This deck carries the 1,950 kg motor of a hammer mill; 20 a year. x runs from the chamber's middle (motor toward -x), y from the shaft, z from the base's underside.

It bridges two base channels whose tops lie at z = 254 and whose webs stand at y = ±670 to ±682. It runs from the base's end at x = -2,920 to the housing wall at x = -790. Cross plates underneath will be cut to its shape.

Two square tubes, 864 mm long across the mill, lie on it at z = 440. Their M24 bolts stand at x = -2,502.5 and -1,867.5, y = ±385, with threaded pads below. Starting torque is 3.8 kN·m either way.

Next to the wall, braces of the bearing support stand on it out to y = ±489.

M10 screws hold guards at x = -1,623 and -1,075, y = ±190, and at x = -1,575 and -1,123, y = ±55. An earth lead needs one at x = -1,720, y = 470.

The motor's seat lies 186 mm above the channels, so the deck has to be both a table and its own legs. One 12 mm S235 sheet, laser-cut and folded twice, does this without a welded seam along the top edges. Both bends are open, at 46 degrees with a 20 mm inner radius, and the sides come down onto the channels' webs.

The top measures 1,024 mm over its corners. The bends begin at y = ±498, so the braces' feet at ±489 still stand on flat plate.

Starting torque pulls on bolts 770 mm apart: 3.8 / 0.77 = 5 kN up on one side. The motor's weight puts 19.1 / 2 = 9.6 kN down there, so the deck stays in compression under both ends of the tubes.

The M24 bolts pass through 26 mm holes to their pads. The nine M10 holes are tapped in the deck itself, where 12 mm gives 1.2 diameters of thread.

The model, in FreeCAD:

```python
"""Motor deck."""

import FreeCAD as App
import Part
from FreeCAD import Vector
from math import cos, radians, sin, tan

BASE_DRIVE_X = -2920
CHANNEL_H = 254
BASE_T = 12  # the sheet's thickness
DECK_Z, DECK_Y, DECK_SLOPE, DECK_BEND = 440, 512, 46, 20
MOTOR_X = -2185
MOTOR_FEET = (635, 584)
DECK_BOND_AT = (-1720, 470)
RISER_BOLT_Y = 385
WALL_X = 790
GUARD_T = 4
GUARD_X = (-1470, -1096)
INNER_GUARD_X = (-1602, -1300)
GUARD_FOOT = 34
GUARD_FOOT_SCREW_Y = 190
BAFFLE_GAP = 2
BAFFLE_SCREW_Y = 55


def sind(a):
    return sin(radians(a))


def cosd(a):
    return cos(radians(a))


def tand(a):
    return tan(radians(a))


def mirrored(half):
    """A half outline and its mirror image about u = 0."""
    return [*half, *[(-u, v) for u, v in reversed(half)]]


def grid(us, vs):
    return [(u, v) for u in us for v in vs]


def either(size):
    return -size, size


CLEAR = {4: 4.5, 5: 5.5, 6: 6.6, 8: 9, 10: 11, 12: 13.5, 16: 17.5, 20: 22, 24: 26}  # clearance holes
DECK_FOOT_Z = CHANNEL_H + BASE_T * cosd(DECK_SLOPE)  # the sheet's lower corner stands on the channel
DECK_FOOT_Y = DECK_Y + (DECK_Z - DECK_FOOT_Z) / tand(DECK_SLOPE)
DECK_PATH = mirrored([(DECK_FOOT_Y, DECK_FOOT_Z), (DECK_Y, DECK_Z)])
DECK_UNDERSIDE = mirrored([
    (DECK_FOOT_Y - BASE_T * sind(DECK_SLOPE), CHANNEL_H),
    (DECK_Y - BASE_T * tand(DECK_SLOPE / 2), DECK_Z - BASE_T),
])
RISER_X = [MOTOR_X + x for x in either(MOTOR_FEET[0] / 2)]
GUARD_FOOT_HOLE = GUARD_FOOT / 2 + GUARD_T
BAFFLE_X = (INNER_GUARD_X[0] + GUARD_T + BAFFLE_GAP, GUARD_X[1] - GUARD_T - BAFFLE_GAP)
GUARD_FOOT_SCREWS = grid((INNER_GUARD_X[0] - GUARD_FOOT_HOLE, GUARD_X[1] + GUARD_FOOT_HOLE), either(GUARD_FOOT_SCREW_Y))
BAFFLE_SCREWS = grid((BAFFLE_X[0] + GUARD_FOOT_HOLE, BAFFLE_X[1] - GUARD_FOOT_HOLE), either(BAFFLE_SCREW_Y))

length = -WALL_X - BASE_DRIVE_X
corners = [Vector(BASE_DRIVE_X, y, z) for y, z in [*DECK_PATH, *reversed(DECK_UNDERSIDE)]]
deck = Part.Face(Part.makePolygon([*corners, corners[0]])).extrude(Vector(length, 0, 0))

# bends, outside and inside
for z, radius in [(DECK_Z, DECK_BEND + BASE_T), (DECK_Z - BASE_T, DECK_BEND)]:
    bends = [e for e in deck.Edges if abs(e.Length - length) < 0.01 and abs(e.CenterOfMass.z - z) < 0.01]
    deck = deck.makeFillet(radius, bends)

holes = [(x, y, CLEAR[24] / 2) for x, y in grid(RISER_X, either(RISER_BOLT_Y))]
holes += [(x, y, 10 / 2) for x, y in [*GUARD_FOOT_SCREWS, *BAFFLE_SCREWS, DECK_BOND_AT]]  # M10
deck = deck.cut([Part.makeCylinder(r, 3 * BASE_T, Vector(x, y, DECK_Z - 2 * BASE_T)) for x, y, r in holes])

result = deck
Part.show(result)
```
